- Keeps a hanging bundle of thin cables from falling into a moving track. One per vehicle, 5 a year.
- Datum: x forward from the vehicle's middle, y from its centre plane, z from the floor.
- Track: y 87 to 132, rear end at x -179, top at z 92. The bundle can come down between x -130 and -100, and swings.
- Support: the side of a square tube at y 80, z 96 to 116, with M3 screws at x -108, -64 and 8, z 106.
- On the first two screws sit 5.5 mm hexagon standoffs for a circuit board, whose lower edge is at z 100.
- A sheet edge lies at y 84, z 96.
- Nothing may stand beyond y 160.
- Load: the cables, and now and then a hand.

The guard must fit between a track at 92 mm and a board at 100 mm, so it has to be thin and flat. It is 1.5 mm 5052 sheet, laser-cut, with one leg bent up. Its underside is at 97 mm: 5 mm above the track and 1 mm above the neighbouring sheet edge. Its top leaves 1.5 mm under the board.

The plate runs out to y = 150, which is 18 mm past the track, so a swinging loop lands on it and doesn't slip over the edge. It runs from x = -178 to 20, well past both ends of the drop zone. The outer corners are rounded to 3 mm for cables and hands.

The leg lies against the tube and uses the three screws that are there. It reaches up to 112 mm, so the standoffs clamp on it with their full hexagon.

The part in CadQuery (millimetres):

```python
"""Track guard. Its leg lies against the square tube, under the circuit board's standoffs."""

import cadquery as cq

CLEAR = {2: 2.2, 2.5: 2.7, 3: 3.4, 4: 4.5, 5: 5.5}  # clearance holes
HULL_TOP = 96
TUBE = 20
FRAME_WIDE = 160
# it covers the track where the bundle of cables hangs
GUARD_THICK = 1.5
GUARD_Z = 97
GUARD_LEG = (-115, 20, 112)  # from, to and top of its leg
GUARD_SCREW = 8
GUARD_OUTLINE = [(-160, 84), (GUARD_LEG[1], 84), (GUARD_LEG[1], 137), (-20, 150), (-178, 150)]
CONTROL_AT = (-96, 122)
CONTROL_HOLES = [(-12, -16), (32, -16)]
CONTROL_POSTS = [CONTROL_AT[0] + x for x, y in CONTROL_HOLES]

GUARD_HOLES = [*CONTROL_POSTS, GUARD_SCREW]

thick, (rear, front, top) = GUARD_THICK, GUARD_LEG
y, z = FRAME_WIDE / 2, GUARD_Z  # outer faces of the leg and the flat
inside, outside = thick, 2 * thick  # bend radii; the inside radius is one thickness
lap = GUARD_OUTLINE[0][1] + thick

flat = (
    cq.Workplane("XY", origin=(0, 0, GUARD_Z))
    .polyline(GUARD_OUTLINE)
    .close()
    .extrude(thick)
    .edges("|Z and (not <Y)")
    .fillet(3)
)

leg = (
    cq.Workplane("YZ", origin=(rear, 0, 0))
    .moveTo(y, top)
    .lineTo(y, z + outside)
    .tangentArcPoint((y + outside, z), relative=False)
    .lineTo(lap, z)
    .lineTo(lap, z + thick)
    .lineTo(y + outside, z + thick)
    .tangentArcPoint((y + thick, z + thick + inside), relative=False)
    .lineTo(y + thick, top)
    .close()
    .extrude(front - rear)
)

guard = (
    flat.union(leg)
    .copyWorkplane(cq.Workplane("XZ", origin=(0, FRAME_WIDE / 2, HULL_TOP + TUBE / 2)))
    .pushPoints([(x, 0) for x in GUARD_HOLES])
    .hole(CLEAR[3], thick)
)

result = guard
```
